Four lead screws pull a probe's ropes; this upright carries their front ends. Positions (sideways, height) are from the bottom edge's centre.

- Base: slot 7.8 mm wide, 1 mm deep; M3 screws from below at ±17.
- Four units, at ±8.5 and ±25.5:
  - 624 bearing (4 × 13 × 5), fitted flush from the front, height 15; 310 N thrust both ways
  - 4 mm guide rod, from behind, height 5.5
  - 1.9 mm rope sheaths, ending at the front, heights 26.5 and 38.5; 1 mm ropes run on, up to 310 N each
- Bearing retainer in front: M3 at (0, 8.5), (±34, 8.5), (±17, 21.5).
- Two 6 mm spacing posts behind, M3, at (±17, 36.5). They alone set the distance to the next upright.
- A circuit board's M3 standoffs on the top edge, at (±34.5, 40.5).
- 50 a year.

The posts set this plate's place, so the base must not. At 7 mm thick it has 0.4 mm of play on each side in its slot, and its base screws are tightened last.

It is milled from 6061. The seats for bearings and rods are cut in one set-up, because a rod out of line with its screw would bind the carriage. Each bearing seat is 5 mm deep. The 2 mm left behind it, bored to 10 mm, takes rearward thrust: 310 / (π × 13 × 2) = 4 MPa in shear. Between neighbouring bearing seats 4 mm of metal remains, but between each of them and the rod hole below it only 9.5 - 6.5 - 2 = 1 mm.

Each sheath ends in a 2 mm hole, 4 mm deep; only a 1.2 mm hole goes on, so the rope passes and the sheath can't. The rod holes run through, and the retainer closes them. The plate is 76 mm wide, to reach the board's standoffs.

The part in build123d (millimetres):

```python
"""Front plate. Its bearings take each lead screw's thrust both ways, between their seats' shoulders and the retainer.
The front face is at x = 0, and x runs to the rear. The bottom edge is at z = 92.5: take that from z to get the brief's heights."""

from build123d import *

SIDES = (-1, 1)
BEARING_6900, BEARING_688, BEARING_624 = (10, 13.8, 22, 6), (8, 10.6, 16, 5), (4, 6.9, 13, 5)  # bore, inner ring, outside, width
SEAT_6900, SEAT_688, SEAT_624 = (bearing[2] - 0.01 for bearing in (BEARING_6900, BEARING_688, BEARING_624))  # M7 seats
DECK_Z = 88.5
TENDON_HOLE = 1.2
SHEATH_SEAT = (2, 4)
BASE_T = 5
BASE_SLOT = 1
BASE_Z = DECK_Z + BASE_T
PLATE_Z, PLATE_TOP, PLATE_T = BASE_Z - BASE_SLOT, 133, 7
FRONT_PLATE_X = -82
PULLEY_BLOCK_X = 1
PLATE_HALF_W = 39
UNIT_Y = (-25.5, -8.5, 8.5, 25.5)  # tip pitch, root pitch, root yaw, tip yaw
ROD_Z, SCREW_Z, DRAWBAR_Z, RETURN_Z, ROPE_SPREAD = 98, 107.5, 118, 131, 1
PULL_Z = DRAWBAR_Z + ROPE_SPREAD
BETWEEN_Y = 17
POST_Z = 129
ROD_D = 4
JOURNAL_ROOM = 10
RETAINER_SCREWS = [(k * BETWEEN_Y, SCREW_Z + (6.5 if k % 2 else -6.5)) for k in range(-2, 3)]
CARRIAGE_X = (FRONT_PLATE_X + PLATE_T + PULLEY_BLOCK_X) / 2
CONTROLLER_HOLES = [(x + PLATE_T / 2 - CARRIAGE_X, k * 34.5) for x in (FRONT_PLATE_X, PULLEY_BLOCK_X) for k in SIDES]
METRIC = {2: (0.4, 1.6, 2.4, 3.8, 2, 1.5, 0), 3: (0.5, 2.5, 3.4, 5.5, 3, 2.5, 6.72), 4: (0.7, 3.3, 4.5, 7, 4, 3, 8.96),
          5: (0.8, 4.2, 5.5, 8.5, 5, 4, 11.2), 6: (1, 5, 6.6, 10, 6, 5, 13.44), 8: (1.25, 6.8, 9, 13, 8, 6, 17.92),
          10: (1.5, 8.5, 11, 16, 10, 8, 22.4)}
LEAD_IN = 0.3
PLATE_THREAD = 7.5
STUD_THREAD = 7.5
UP, DOWN, FORE, AFT = (0, 0, 1), (0, 0, -1), (-1, 0, 0), (1, 0, 0)
STANDING = (Align.CENTER, Align.CENTER, Align.MIN)


def facing(point, way):
    """The place at a point whose z runs along a direction."""
    return Plane(point, z_dir=way).location


def block(x, y, z, mode=Mode.ADD):
    with Locations((min(x), min(y), min(z))):
        Box(abs(x[1] - x[0]), abs(y[1] - y[0]), abs(z[1] - z[0]), align=Align.MIN, mode=mode)


def both(half):
    return (-half, half)


def drill(points, way, d, depth, mode=Mode.SUBTRACT):
    with Locations(*[facing(p, way) for p in points]):
        Cylinder(d / 2, depth, align=STANDING, mode=mode)


def seat(points, way, d, depth, lead_in=LEAD_IN):
    """Bored or reamed holes with a lead-in."""
    drill(points, way, d, depth)
    with Locations(*[facing(p, way) for p in points]):
        Cone(d / 2 + lead_in, d / 2, lead_in, align=STANDING, mode=Mode.SUBTRACT)


def pilot_depth(m, depth):
    return depth + 2 * METRIC[m][0]


def tap(points, way, m, depth):
    """Blind threads, with the tap drill's run-out under them."""
    drill(points, way, m, depth)
    drill(points, way, METRIC[m][1], pilot_depth(m, depth))


ROD_BORE = ROD_D + 0.02
RODS, POSTS = [(y, ROD_Z) for y in UNIT_Y], [(s * BETWEEN_Y, POST_Z) for s in SIDES]
SHEATH_HOLES = [(y, z) for y in UNIT_Y for z in (PULL_Z, RETURN_Z)]


def upright(half_w, top):
    """A plate that stands in a slot of the base, from x = 0, on two screws."""
    block((0, PLATE_T), both(half_w), (PLATE_Z, top))
    tap([(PLATE_T / 2, s * BETWEEN_Y, PLATE_Z) for s in SIDES], UP, 3, PLATE_THREAD)


def cage_holes():
    """For the posts' screws and the controller's standoffs."""
    drill([(0, y, z) for y, z in POSTS], AFT, METRIC[3][2], PLATE_T)
    tap([(PLATE_T / 2, y, PLATE_TOP) for _, y in CONTROLLER_HOLES[:2]], DOWN, 3, STUD_THREAD)


with BuildPart() as plate:
    upright(PLATE_HALF_W - 1, PLATE_TOP)
    cage_holes()
    seat([(0, y, SCREW_Z) for y in UNIT_Y], AFT, SEAT_624, BEARING_624[3])
    drill([(0, y, SCREW_Z) for y in UNIT_Y], AFT, JOURNAL_ROOM, PLATE_T)
    seat([(PLATE_T, y, z) for y, z in RODS], FORE, ROD_BORE, PLATE_T)
    drill([(0, y, z) for y, z in RETAINER_SCREWS], AFT, 3, PLATE_T)
    drill([(0, y, z) for y, z in SHEATH_HOLES], AFT, TENDON_HOLE, PLATE_T)
    drill([(0, y, z) for y, z in SHEATH_HOLES], AFT, *SHEATH_SEAT)

result = plate.part
```
